This part carries a customer's lift unit on the end of a jib. It bolts to the boom's flange, and the lift unit is clamped against its other face.

Datum: the boom's centre line. The flange is 150 wide and 210 high, 12 thick, with clearance holes at 60 to each side: M10 at heights -65, 0 and 65, M8 at -86 and 86. Its screws are 25 long and come from the boom's side.

The lift unit is an upright profile, 100 wide, with a 10.2 mm cross hole 30 below the datum. Six M6 screws from a plate in front of it pull it in. They stand at 56 to each side, at heights 42, -30 and -140. The unit and its load weigh 500 N, and must not hang on friction alone. It sees dry indoor air. Forty per year.

Weight first: a hardened 10 mm dowel, pressed in 30 below the datum, enters the profile's hole. It bears on the plate with 500 / (10 × 15) = 3.3 MPa on average, and about 23 MPa at the face, since it stands out by 15 mm. Aluminium is ample and saves weight at the end of the arm.

The plate is 15 thick. That gives the M10 screws 13 mm of thread and keeps their ends below the clamping face. All flange and clamp threads are cut through, since open holes are easier to tap.

Its top is level with the flange, but it runs down to 150, past the lowest M6 pair. The profile is thus backed over the full 182 mm between the outer screws and can't tip there. The 150 width matches the flange.

6061 plate is laser-cut, then tapped and reamed in a jig. Two spare M6 threads sit near the lower edge.

The model, in CadQuery:

```python
"""Adapter plate."""

import cadquery as cq

FLANGE_W = 150
FLANGE_H = 210
FLANGE_ROW = 60
FLANGE_M10 = [(x, y) for x in (-FLANGE_ROW, FLANGE_ROW) for y in (-65, 0, 65)]
FLANGE_M8 = [(x, y) for x in (-FLANGE_ROW, FLANGE_ROW) for y in (-86, 86)]
ADAPTER_T, ADAPTER_DOWN, ADAPTER_R = 15, 150, 10
ADAPTER_SPARES = [(-45, -128), (45, -128)]  # M6
STAYS = [(x, y) for x in (-56, 56) for y in (42, -30, -140)]
AXIS_PIN = (0, -30)                 # a dowel in a hole of the axis bears its weight
DOWEL_TIGHT = 9.97


def holes(points, d):
    return cq.Workplane("XY").pushPoints(points).circle(d / 2).extrude(ADAPTER_T)


def adapter_plate_blank():
    return (
        cq.Workplane("XY")
        .center(0, (FLANGE_H / 2 - ADAPTER_DOWN) / 2)
        .rect(FLANGE_W, FLANGE_H / 2 + ADAPTER_DOWN)
        .extrude(ADAPTER_T)
        .edges("|Z")
        .fillet(ADAPTER_R)
    )


result = (
    adapter_plate_blank()
    .cut(holes(FLANGE_M10, 10))
    .cut(holes(FLANGE_M8, 8))
    .cut(holes(STAYS + ADAPTER_SPARES, 6))
    .cut(holes([AXIS_PIN], DOWEL_TIGHT))
)
```
